- Pushes the moving contact of a 24 kV breaker pole from an earthed mechanism below, and insulates the one from the other.
- Datum: the lower end face of the lower steel socket.
- Two steel sockets, Ø22, with M12 threads; their outer end faces are 260 mm apart. The outer 10 mm of each stays bare for a spanner, and the inner 28 mm is grooved for anchoring.
- A rubber diaphragm's cuff, bore 31.5 mm, is bonded on from 11.5 to 21.5 mm.
- It moves in a resin bore that narrows from Ø100 to Ø96.
- Load: 2,000 N of compression while closed; a 13 mm stroke, opening at 1.2 m/s, 10,000 times.
- At least 480 mm of creepage and 220 mm of air from end to end; 125 kV impulse.
- The air round it is kept dry.
- Quantity: 1,800 a year.

The sockets leave 240 mm between bare steel. That is enough air, but only half the creepage. Ten ribs of Ø64 on a Ø32 trunk add about 26 mm each, so the path becomes 240 + 10 × 26 = 500 mm. They stay at least 16 mm from the bore.

Epoxy is cast by pressure gelation over both sockets, which makes insulator, ribs and anchoring in one step. The resin fills the sockets' grooves and so holds them in push and pull. Each rib thins from 7 mm at its root to 3 mm at the rim, so it leaves the two mould halves freely. Roots and rims are rounded.

The thinnest resin is the ring round a socket; even the full load there gives only 2,000 N / 424 mm² = 4.7 MPa.

The ribs are spaced at 21 mm and sit nearer the upper end. Below the first one, 27 mm of plain trunk remain, where the diaphragm's cuff finds a smooth seat.

The part in FreeCAD (millimetres):

```python
"""Drive rod: the resin without its sockets. z = 0 is the resin's lower face, 10 above the brief's datum."""

import math
import FreeCAD as App
import Part
from FreeCAD import Vector

ROD_BOTTOM, ROD_TOP, ROD_D, ROD_RIB_D, ROD_INSERT_D, ROD_INSERT_DEEP = 262, 502, 32, 64, 22, 28
ROD_RIBS = [(31 + k * 21, ROD_RIB_D) for k in range(10)]  # 500 of creepage down the rod


def outline(points):
    """A polygon; a third number rounds that corner."""
    corners = [Vector(p[0], 0, p[1]) for p in points]
    rounds = []
    for i, corner in enumerate(corners):
        radius = points[i][2] if len(points[i]) > 2 else 0
        if not radius:
            rounds.append([corner])
            continue
        back = (corners[i - 1] - corner).normalize()
        ahead = (corners[(i + 1) % len(corners)] - corner).normalize()
        half = back.getAngle(ahead) / 2
        reach = radius / math.tan(half)
        middle = corner + (back + ahead).normalize() * (radius / math.sin(half) - radius)
        rounds.append([corner + back * reach, middle, corner + ahead * reach])
    edges = []
    for i, corner in enumerate(rounds):
        edges.append(Part.LineSegment(rounds[i - 1][-1], corner[0]).toShape())
        if len(corner) == 3:
            edges.append(Part.Arc(*corner).toShape())
    return Part.Face(Part.Wire(edges))


def turned(profile):
    """Revolves (radius, height) points about the upright axis."""
    return outline(profile).revolve(Vector(0, 0, 0), Vector(0, 0, 1), 360)


def sheds(trunk, rows, rise, under, rim=3, root=0):
    """Profile points of sheds (height, diameter) on a trunk, from the lowest up; rise and under are the heights of their two cones."""
    points = []
    for height, diameter in rows:
        low, high = height - rim / 2, height + rim / 2
        points += [(trunk / 2, low - under, root), (diameter / 2, low, rim * 0.45), (diameter / 2, high, rim * 0.45), (trunk / 2, high + rise, root)]
    return points


def cast_in_end(face, way):
    """The grooved end of an insert in the drive rod, from the rod's face inward."""
    radius = ROD_INSERT_D / 2
    return [(r, face + way * z, *corner) for r, z, *corner in [(radius, 8), (radius - 3, 11), (radius - 3, 17), (radius, 20), (radius, ROD_INSERT_DEEP, 4), (0, ROD_INSERT_DEEP)]]


length = ROD_TOP - ROD_BOTTOM
ribs = sheds(ROD_D, ROD_RIBS, 2, 2, root=2)
piece = turned([(ROD_INSERT_D / 2, 0), (ROD_D / 2, 0, 2), *ribs, (ROD_D / 2, length, 2), (ROD_INSERT_D / 2, length), *cast_in_end(length, -1), *cast_in_end(0, 1)[::-1]])

result = piece
Part.show(result)
```
